At each end of both rails of a robot track, something must hold a rubber buffer that catches the 180 kg carriage if it runs on at 0.5 m/s with its motor still pushing. The buffer is 30 in diameter and 30 long, with an M8 stud 12 long; its seat must stand 5 mm beyond the rail's end, and its axis 44 above the rail's seat, so that it meets the carriage and not the runner block. The part stands on a steel bar 40 wide and 10 thick that runs on at least 70 mm past the rail, and it must take 6 kN along the buffer's axis, in a workshop with weld spatter; we need 480 a year.

The push of 6 kN acts 44 mm up, so the block wants to tip: 264 N m. I make the foot 60 long and set four M6 screws at ±21 along it and ±12 across. Tipping about the far edge, the near pair has a lever of 51 mm and takes about 2.6 kN per screw, well within an M6.

The block is 40 wide, like the bar under it, and 54 high, which leaves metal above the M8 thread. Bright flat bar of 40 x 60 in S235 already has the foot's section, so a single saw cut sets the height, and only holes remain.

The screw heads sit in counterbores 18 deep. That lets screws of 45 reach 9 mm into the 10 mm bar. The counterbores pass the buffer's thread with 2.5 mm between them.

The part in CadQuery (millimetres):

```python
"""End stop."""

import cadquery as cq

PITCH = {3: 0.5, 4: 0.7, 5: 0.8, 6: 1, 8: 1.25, 10: 1.5, 12: 1.75, 16: 2}
TAP_DRILL = {3: 2.5, 4: 3.3, 5: 4.2, 6: 5, 8: 6.8, 10: 8.5, 12: 10.2, 16: 14}
CLEARANCE = {3: 3.4, 4: 4.5, 5: 5.5, 6: 6.6, 8: 9, 10: 11, 16: 18}
COUNTERBORE = {3: 6.5, 4: 8, 5: 10, 6: 11, 8: 15, 10: 18, 16: 32}

STOP_W = 40
STOP_L = 60
STOP_H = 54
STOP_HOLES = [(x, y) for x in (-12, 12) for y in (-21, 21)]
BUFFER_THREAD = cq.Workplane("XZ", origin=(0, STOP_L / 2, 44))

part = (
    cq.Workplane("XY")
    .box(STOP_W, STOP_L, STOP_H, centered=(True, True, False))
    .faces(">Z")
    .workplane(origin=(0, 0, STOP_H))
    .pushPoints(STOP_HOLES)
    .cboreHole(CLEARANCE[6], COUNTERBORE[6], 18)
)

# M8 thread, 14 deep, with its tap drill running on by three pitches
part = (
    part.copyWorkplane(BUFFER_THREAD)
    .circle(8 / 2)
    .cutBlind(14)
    .moveTo(0, 0)
    .circle(TAP_DRILL[8] / 2)
    .cutBlind(14 + 3 * PITCH[8])
)

result = part
```
